On a hand exoskeleton, the index finger's first link ends in a free hinge. This part is the fixed half of that hinge and takes the end of the link. Origin on the hinge's axis (y); x to the fingertip, z out of the arch; mm.

- Link: 8 × 7.5 section with 1.5 corners, enters 11 from a mouth at x = −35. It has a pilot hole for a 2.2 screw, 5.5 inside the mouth, facing −y.
- Tongue: 5 thick, 10 high, round end, centred on y = 0. It turns 105° toward −z and 25° the other way, and must be stopped here. A heel face at 75° above its centre line meets the upper stop.
- Bearing 3 × 7 × 3, outer face at y = −7.
- Loose cheek on the face y = 3, 14 high, from x = −15 to 6.5: dowels 2 × 14 at (−9, ±4), a 1.6 screw at (−12, 0).
- Sensor cover on the face y = −7: the same dowels, 1.6 screws at (−12, ±4).
- A ribbon 3.8 wide runs along the −z side.
- 4.4 N at the hinge. Ten a year.

Stresses are low here; what counts is that the two bearings stay in line. I print the fork in ABS, then bore the bearing's seat and ream the dowel holes right through in a jig that stands in that seat. Cheek and cover then both take their place from the same two dowels. The sleeve's face behind the cheek lies at x = −15.3, which leaves 0.3 mm of play. If it met the cheek's back end at x = −15, a print that is slightly oversize would keep the cheek off its dowels.

The fixed cheek is 4 mm thick: 3 mm of bearing seat and a 1 mm lip that touches only the outer ring. Behind the tongue a solid web fills the 6 mm between the cheeks. Its faces are cut to the tongue's sweep, so they are the stops and no extra pins are needed.

The sleeve for the link is 14 × 11 mm, with 0.15 mm of room a side for epoxy, and a side screw that holds the link while it cures. Two open clips under the sleeve take a finished ribbon edgewise. They slope at 45 degrees, so they need no support when the fork is printed on its back.

The model, in FreeCAD:

```python
"""Hinge fork."""

import FreeCAD as App
import Part
from FreeCAD import Vector
from math import cos, radians, sin

X = Vector(1, 0, 0)
Y = Vector(0, 1, 0)
PLAY = 0.3  # between printed faces that pass each other
SLIP = 0.15  # a side, in printed sockets
LEAD = 0.3  # lead-in chamfers
HINGE_RANGE = (-25, 105)
BEARING_OUTER, BEARING_WIDTH = 7, 3  # 683
BEARING_SEAT = BEARING_OUTER - 0.02  # a light press fit in plastic
DOWEL_D = 2
DOWEL_LEAD = 0.2
PIN_PRESS = 0.03  # interference of a pressed pin
SMALL_PILOT = 1.25
LARGE_CLEAR = 2.4
LARGE_HEAD_ROOM = 4.6
FORMING_L = 6.5
SLEEVE_W = 14
SLEEVE_R = 1.5
LINK_W = 8
LINK_H = 7.5
LINK_R = 1.5
TENON_L = 11
TENON_SCREW, TENON_SINK = 5.5, 1.2
HINGE_W, HINGE_H, HINGE_NOSE, HINGE_BACK, HINGE_R = 14, 14, 6.5, 15, 2.5
FORK_SLEEVE_END, FORK_SLEEVE_H = 35, 11
TONGUE_H = 10
CHEEK_IN = 3
HEEL_ANGLE = 75  # the radial face on the tongue that stops extension
BEARING_LIP_D = 5.6
CHEEK_SCREW_X = -12
CHEEK_DOWELS = [(-9, -4), (-9, 4)]
COVER_SCREWS = [(-12, -4), (-12, 4)]
CLIP_L, CLIP_W, CLIP_H = 4, 11, 2.4
CLIP_SLOT_W = 5.4
CLIP_SLIT = 1.6
FORK_CLIPS = (-33, -18)


def polar(radius, angle):
    """A point in the XZ plane."""
    return Vector(radius * cos(radians(angle)), 0, radius * sin(radians(angle)))


def prism(points, way):
    return Part.Face(Part.makePolygon(points + [points[0]])).extrude(way)


def bore(at, way, d, depth, lead=0):
    """A hole from a face along way, with a lead-in at its mouth."""
    hole = Part.makeCylinder(d / 2, depth, at, way)
    if lead:
        hole = hole.fuse(Part.makeCone(d / 2 + lead, d / 2, lead, at, way))
    return hole


def screw_seat(at, way, clear, length, head_room, sink):
    """A counterbored clearance hole."""
    return bore(at, way, clear, length).fuse(bore(at, way, head_room, sink))


def section(x, width, height, radius):
    """A rounded section across a link."""
    y, z = width / 2 - radius, height / 2 - radius
    corners = []
    for start, cy, cz in ((0, y, z), (90, -y, z), (180, -y, -z), (270, y, -z)):
        corners.append([
            Vector(x, cy + radius * cos(radians(a)), cz + radius * sin(radians(a)))
            for a in (start, start + 45, start + 90)
        ])
    edges = []
    for i, corner in enumerate(corners):
        edges.append(Part.makeLine(corners[i - 1][2], corner[0]))
        edges.append(Part.Arc(*corner).toShape())
    return Part.Wire(edges)


def socket(mouth, depth, width, height, radius):
    """A rounded pocket along x with a lead-in."""
    pocket = Part.Face(section(mouth, width, height, radius)).extrude(X * depth)
    lead_in = Part.makeLoft([
        section(mouth, width + 2 * LEAD, height + 2 * LEAD, radius + LEAD),
        section(mouth + LEAD, width, height, radius),
    ], True, True)
    return pocket, lead_in


def swing_room(width, first, last):
    """What an arm with a round end sweeps between two angles. Its straight edge at the first angle is the hinge's lower stop."""
    half, reach = width / 2, 4 * width
    start, end = polar(half, first - 90), polar(half, last + 90)
    base = Vector(0, -CHEEK_IN, 0)
    room = prism([
        start,
        start + polar(reach, first),
        polar(reach, (first + last) / 2),
        end + polar(reach, last),
        end,
    ], Y * (2 * CHEEK_IN)).translated(base)
    return Part.makeCylinder(half + PLAY, 2 * CHEEK_IN, base, Y), room


def sector(outer, middle, half_angle):
    """Room for the heel of the tongue; its edge is the upper stop."""
    points = [Vector(0, 0, 0)] + [polar(2 * outer, middle + k * half_angle / 2) for k in range(-2, 3)]
    return prism(points, Y * (2 * CHEEK_IN)).translated(Vector(0, -CHEEK_IN, 0))


def ribbon_clip(x, z):
    """Two fingers under the face at z: a ribbon goes edgewise through their slit. They slope, so that they print upright without support."""
    slot_h = (CLIP_SLOT_W - CLIP_SLIT) / 2
    finger = [
        (CLIP_W / 2, 0),
        (CLIP_W / 2 - CLIP_H, -CLIP_H),
        (CLIP_SLIT / 2, -CLIP_H),
        (CLIP_SLIT / 2, -slot_h),
        (CLIP_SLOT_W / 2, 0),
    ]
    outline = [(CLIP_W / 2, SLEEVE_R)] + finger
    outline += [(-y, h) for y, h in reversed(finger)] + [(-CLIP_W / 2, SLEEVE_R)]
    return prism([Vector(x - CLIP_L / 2, y, z + h) for y, h in outline], X * CLIP_L)


def hinge_head():
    """The fixed cheek, and the web whose faces stop the tongue."""
    head = Part.makeBox(HINGE_NOSE + HINGE_BACK, HINGE_W / 2 + CHEEK_IN, HINGE_H,
                        Vector(-HINGE_BACK, -HINGE_W / 2, -HINGE_H / 2))
    head = head.makeFillet(HINGE_R, [e for e in head.Edges if e.BoundBox.YLength > CHEEK_IN])
    for room in swing_room(TONGUE_H, -HINGE_RANGE[1], -HINGE_RANGE[0]):
        head = head.cut(room)
    head = head.cut(sector(HINGE_H, 0, HEEL_ANGLE - HINGE_RANGE[0]))

    # bearing
    at = Vector(0, -HINGE_W / 2, 0)
    head = head.cut(bore(at, Y, BEARING_LIP_D, HINGE_W / 2 - CHEEK_IN))
    head = head.cut(bore(at, Y, BEARING_SEAT, BEARING_WIDTH, LEAD))

    for x, z in CHEEK_DOWELS:
        head = head.cut(bore(Vector(x, CHEEK_IN, z), -Y, DOWEL_D - PIN_PRESS, CHEEK_IN + HINGE_W / 2, DOWEL_LEAD))
    head = head.cut(bore(Vector(CHEEK_SCREW_X, CHEEK_IN, 0), -Y, SMALL_PILOT, FORMING_L - 1.5))
    for x, z in COVER_SCREWS:
        head = head.cut(bore(Vector(x, -HINGE_W / 2, z), Y, SMALL_PILOT, FORMING_L - 1))
    return head


fork = Part.Face(section(-FORK_SLEEVE_END, SLEEVE_W, FORK_SLEEVE_H, SLEEVE_R)).extrude(X * (FORK_SLEEVE_END - HINGE_BACK + 1))
# room for the loose cheek, with play behind it so that only the dowels place it
fork = fork.cut(Part.makeBox(HINGE_BACK + PLAY, HINGE_W - CHEEK_IN, HINGE_H,
                             Vector(-HINGE_BACK - PLAY, CHEEK_IN, -HINGE_H / 2)))
fork = fork.fuse(hinge_head()).removeSplitter()

# takes the end of the link, with its screw from the -y side
for tool in socket(-FORK_SLEEVE_END, TENON_L, LINK_W + 2 * SLIP, LINK_H + 2 * SLIP, LINK_R):
    fork = fork.cut(tool)
fork = fork.cut(screw_seat(Vector(-FORK_SLEEVE_END + TENON_SCREW, -SLEEVE_W / 2, 0), Y,
                           LARGE_CLEAR, SLEEVE_W / 2, LARGE_HEAD_ROOM, TENON_SINK))

for x in FORK_CLIPS:
    fork = fork.fuse(ribbon_clip(x, -FORK_SLEEVE_H / 2))

result = fork.removeSplitter()
Part.show(result)
```
